A bench-top robot arm stands on this plate, and users clamp part trays beside it. 300 are needed a year. All positions are from the plate's middle, short side first.

- Bench: four M8 cap screws at ±50, ±75 mm. Their heads must lie below the top face, because the arm's foot covers them.
- Foot: 165 mm square, held by four M8 bolts at ±67.5, ±67.5 mm that reach 15 mm into the plate, and located by two 4 mm dowels at (72, 52.5) and (-72, -52.5), which reach 7 mm in.
- Trays: DIN 562 M5 square nuts, 8 x 8 x 2.7 mm, in slots 6 mm wide at 15 mm pitch, running along the short side. At least 170 mm of plate is needed on each side of the foot.
- Load: a tilting moment of 120 N m from the arm.
- Bench room: 650 x 250 mm. Indoors, dry, handled daily.

The plate is 560 x 218 x 21 mm, which leaves 197 mm beside the foot. It is milled from 6063-T6 and anodised against handling. Sharp milled edges can cut the hands that set the trays, so the outer edges and the slots' mouths and ends are chamfered by 0.3 mm before anodising.

Each slot is 6 mm wide at the mouth and 10 mm below it. The nut's 11.3 mm diagonal can't turn in there, and 3 mm of height takes its 2.7 mm. The lip is 1.5 mm thick, enough for trays but not for heavy clamping.

There are 37 slots in each face. Cutting both faces alike removes stock evenly, so the plate bows less. A solid core of 12 mm remains.

The foot's bolts and dowels fall midway between slots. An M8 thread is wider than the 5 mm web there, so the core has to hold it: 10.5 mm of full thread. Tilting loads each bolt with only 120 / (2 x 0.135) = 440 N.

The bench bolts fall on slots. Their heads sit in 14 mm counterbores 8.5 mm deep, 0.5 mm below the face, on 8 mm of solid metal.

CAD program (CadQuery, mm):

```python
"""Slotted plate."""

import cadquery as cq

EDGE_BREAK = 0.3                       # chamfer of the cut edges that a hand meets
PLATE_X, PLATE_Y, PLATE_T = 218, 560, 21
SLOTS, SLOT_PITCH, SLOT_MOUTH, SLOT_LIP, SLOT_W, SLOT_DEPTH = 37, 15, 6, 1.5, 10, 4.5   # for DIN 562 M5 square nuts, 8 x 2.7
BENCH_BOLTS, BENCH_SINK = (100, 150), 8.5                                              # holes for four ISO 4762 M8 bolts into the bench, under the foot
BENCH_CLEARANCE, BENCH_COUNTERBORE = 9, 14
FOOT_BOLTS = 135
FOOT_THREAD = 8
FOOT_PINS = [(-72, -52.5), (72, 52.5)]
PIN_D, PIN_DEPTH = 4, 8


def slot_places():
    return [(k - (SLOTS - 1) / 2) * SLOT_PITCH for k in range(SLOTS)]


def slot_section(x, grow):
    """The corners of a slot under a face at z = 0; its chamfered mouth runs on past the face."""
    mouth, side = SLOT_MOUTH / 2 + grow, SLOT_W / 2 + grow
    half = [(side, -SLOT_DEPTH - grow), (side, grow - SLOT_LIP), (mouth, grow - SLOT_LIP), (mouth, -EDGE_BREAK), (mouth + 2 * EDGE_BREAK, EDGE_BREAK)]
    return [cq.Vector(x, y, z) for y, z in half + [(-y, z) for y, z in half[::-1]]]


def slot_cutter():
    """It flares at both ends, which chamfers the slot's ends."""
    end = PLATE_X / 2
    sections = [slot_section(x, grow) for x, grow in
                ((-end - EDGE_BREAK, 2 * EDGE_BREAK), (EDGE_BREAK - end, 0), (end - EDGE_BREAK, 0), (end + EDGE_BREAK, 2 * EDGE_BREAK))]
    sides = [[a[k - 1], a[k], b[k], b[k - 1]] for a, b in zip(sections, sections[1:]) for k in range(len(a))]
    faces = [cq.Face.makeFromWires(cq.Wire.makePolygon(side, close=True)) for side in [sections[0], sections[-1], *sides]]
    return cq.Solid.makeSolid(cq.Shell.makeShell(faces))


plate = (
    cq.Workplane("XY")
    .box(PLATE_X, PLATE_Y, PLATE_T, centered=(True, True, False))
    .edges()
    .chamfer(EDGE_BREAK)
)

# Foot threads
plate = plate.faces(">Z").workplane(origin=(0, 0, PLATE_T)).rarray(FOOT_BOLTS, FOOT_BOLTS, 2, 2).hole(FOOT_THREAD)

# Bench bolts and their heads
plate = (
    plate.faces(">Z")
    .workplane(origin=(0, 0, PLATE_T))
    .rarray(*BENCH_BOLTS, 2, 2)
    .cboreHole(BENCH_CLEARANCE, BENCH_COUNTERBORE, BENCH_SINK)
)

# Foot dowels
plate = plate.faces(">Z").workplane(origin=(0, 0, PLATE_T)).pushPoints(FOOT_PINS).hole(PIN_D, PIN_DEPTH)

# Slots in both faces
slot = slot_cutter()
slots = [
    slot.moved(cq.Location((0, y, z), (1, 0, 0), tilt))
    for y in slot_places()
    for z, tilt in ((0, 180), (PLATE_T, 0))
]

result = plate.cut(cq.Compound.makeCompound(slots))
```
